A disposable culture flask of clear polystyrene, gamma sterilised and used at 37 °C, needs a lid that closes it for good, lets the user see in, and keeps the next flask in a stack from sliding off. The lid lands on a flat flange with a six-sided outline, 72 mm long and 50.1 mm wide, straight-sided for 47.5 mm from the rear and closing to a 25 mm front; a groove 1.1 mm wide and 0.5 mm deep runs all round, centred 1.25 mm inside that outline, and the wall below spans 1 to 2.4 mm inside it. The flask above has the same outline, its lower body edge 1.43 mm inside it and a foot 0.6 mm deep starting 1.62 mm inside; up to nine filled flasks press down with 2.4 N, and 2,000,000 lids are needed a year.

The joint must be leak-tight without glue near the cells, so the lid is moulded in the same polystyrene as the body and welded ultrasonically.

A tongue 0.85 mm wide locates it in the groove with 0.125 mm of play a side. At 0.42 mm high it leaves 0.08 mm beneath for melt. The 60° energy director under it is 0.3 mm high, so the lid starts 0.22 mm proud and sinks as the director melts. The lid's edge is set 0.2 mm inside the flange, more than the play, so it never overhangs.

The plate is 1.4 mm thick. Round its top runs a rim 0.9 mm high and about 1 mm wide, whose opening clears the body above by about 0.2 mm a side. The foot of that body stands over the flask's wall, so the stack hardly bends the plate. Draft on rim and tongue lets a plain two-plate tool make it.

The model, in CadQuery:

```python
"""Top plate."""

import cadquery as cq

LENGTH, WIDTH, HEIGHT = 72, 50.1, 27.6
SIDE_LENGTH, FRONT_WIDTH = 47.5, 25
REAR_R = 3
CORNER_R = 1.2
WALL = 1.4
DRAFT = 1
SEAM_Z = 25.3
PLATE_INSET, RIM_W, RIM_R = 0.2, 1, 0.3
WELD_INSET = 1.25
TONGUE_W, TONGUE_H = 0.85, 0.42
DIRECTOR_W, DIRECTOR_H, DIRECTOR_ANGLE = 0.42, 0.3, 60
FRONT_Y, REAR_Y = -LENGTH / 2, LENGTH / 2


def prism(inset, z0, z1, angle=DRAFT):
    """The body's six-sided outline at z0, narrowing by angle toward z1."""
    half = [(FRONT_WIDTH / 2, FRONT_Y), (WIDTH / 2, REAR_Y - SIDE_LENGTH), (WIDTH / 2, REAR_Y)]
    points = half + [(-x, y) for x, y in reversed(half)]
    wire = cq.Workplane("XY").polyline(points).close().offset2D(-inset, "intersection").val()
    outline = (
        cq.Sketch()
        .face(wire)
        .vertices("not >Y")
        .fillet(CORNER_R)
        .reset()
        .vertices(">Y")
        .fillet(max(REAR_R - inset, CORNER_R))
        .reset()
    )
    return cq.Workplane("XY", origin=(0, 0, z0)).placeSketch(outline).extrude(z1 - z0, taper=angle)


def ridge(inset, width, z0, z1, angle=DRAFT):
    """A drafted rib that runs round the outline, with its root at z0."""
    return prism(inset, z0, z1, angle).cut(prism(inset + width, z0, z1, -angle))


top = HEIGHT - SEAM_Z
plate = prism(PLATE_INSET, 0, top)
# Stacking rim
plate = plate.cut(prism(PLATE_INSET + RIM_W, top, WALL))
plate = plate.faces("|Z").faces("not <Z").edges().fillet(RIM_R)
# Tongue that locates the plate in the groove
plate = plate.union(ridge(WELD_INSET - TONGUE_W / 2, TONGUE_W, 0, -TONGUE_H))
# Energy director, drawn as moulded: it melts in the weld and spreads under the tongue
plate = plate.union(
    ridge(WELD_INSET - DIRECTOR_W / 2, DIRECTOR_W, -TONGUE_H, -TONGUE_H - DIRECTOR_H, DIRECTOR_ANGLE / 2)
)

result = plate
```
